A probe arm is built from two outer plates with a spacer between them. We need the spacer.

The outer plates are 10 mm thick and 26 mm wide, and their hubs reach 18 mm from the pivot. All heights are from the pivot:
- M5 screws pass through at 32 and 80 mm, 4 mm dowels at 46 and 60 mm.
- A fixed 10 mm axle passes through the pivot. The outer plates turn on it with their bushes, and it must not touch the spacer.
- A shoe 11.8 mm thick tilts between the plates and needs 0.1 mm a side. It comes down to 102 mm.
- A cable holder is fixed to the front edge by one M3 screw at 70 mm.
- With the arm raised, a rubber buffer presses on the rear edge, about 55 mm up, with 26 N.

The hand load on the arm is 150 N at 255 mm. Ten a year.

Thickness is the size that matters, because it sets the shoe's side play: 11.8 mm plus 0.1 mm a side makes 12 mm. I mill it from 6061-T6.

The outline follows the outer plates, a bar 26 mm wide running into an 18 mm radius hub with 5 mm fillets. The spacer then lies between the hubs too, and keeps them 12 mm apart when the arm is pushed sideways. It adds no strength at the pivot, where the hand's moment is greatest: the axle does not touch it and its lowest screw is at 32 mm, so the outer plates carry 150 N x 255 mm = 38 Nm there alone. Even one plate by itself would see only 38 250 / (10 x 26² / 6) = 34 MPa, and 6061-T6 yields at about 276 MPa. The rear edge also gives the buffer a flat, full-width face.

It ends square at 89 mm. That covers the upper screw at 80 mm and leaves about 13 mm below the tilting shoe.

The pivot hole is 11 mm, half a millimetre clear of the axle all round, so only the bushes carry. Screw holes are 5.5 mm clearance; the two dowel holes are reamed to 4 mm and do the locating. The M3 thread is 10 mm deep in the front edge.

CAD program (CadQuery, mm):

```python
"""Arm spacer. The pivot is at the origin, Z runs up the arm and the front looks toward -Y.

Lever and cheek are the two outer plates; their tail, heel and lug, and the bridge that stops them, do not shape this part.
"""

import math
import cadquery as cq

PITCH = {3: 0.5, 4: 0.7, 5: 0.8, 6: 1.0, 8: 1.25, 10: 1.5}
CLEAR = {3: 3.4, 4: 4.5, 5: 5.5, 6: 6.6, 8: 9.0}
LEAD_IN = 0.3
SPACER_T = 12
AXLE_D = 10
ARM_W, HUB_R, ARM_NECK_R = 26, 18, 5
SPACER_Z = 89
HOLDER_Z = 70
ARM_SCREWS = (32, 80)
ARM_DOWELS = (46, 60)  # dowels


def tapped(body, plane, places, m, depth):
    """A blind thread, with three pitches of core hole beyond it."""
    core = round(m - PITCH[m], 1)
    return body.copyWorkplane(plane).pushPoints(places).cboreHole(core, m, depth, depth + 3 * PITCH[m])


right = cq.Workplane("YZ", origin=(SPACER_T / 2, 0, 0))
left = cq.Workplane("ZY", origin=(-SPACER_T / 2, 0, 0))
front = cq.Workplane("XZ", origin=(0, -ARM_W / 2, 0))

# Hub and bar
neck = math.sqrt(HUB_R**2 - (ARM_W / 2) ** 2)
spacer = (
    cq.Workplane("YZ", origin=(-SPACER_T / 2, 0, 0))
    .moveTo(-ARM_W / 2, neck)
    .threePointArc((0, -HUB_R), (ARM_W / 2, neck))
    .lineTo(ARM_W / 2, SPACER_Z)
    .lineTo(-ARM_W / 2, SPACER_Z)
    .close()
    .extrude(SPACER_T)
    .edges("|X")
    .filter(lambda e: abs(e.Center().z - neck) < 0.01)
    .fillet(ARM_NECK_R)
)

spacer = spacer.copyWorkplane(right).pushPoints([(0, 0)]).hole(AXLE_D + 1)
spacer = spacer.copyWorkplane(right).pushPoints([(0, z) for z in ARM_SCREWS]).hole(CLEAR[5])

# through holes of H7 with a lead-in at both mouths
spacer = spacer.copyWorkplane(right).pushPoints([(0, z) for z in ARM_DOWELS]).cskHole(4, 4 + 2 * LEAD_IN, 90)
spacer = spacer.copyWorkplane(left).pushPoints([(z, 0) for z in ARM_DOWELS]).cskHole(4, 4 + 2 * LEAD_IN, 90)

spacer = tapped(spacer, front, [(0, HOLDER_Z)], 3, 10)

result = spacer
```
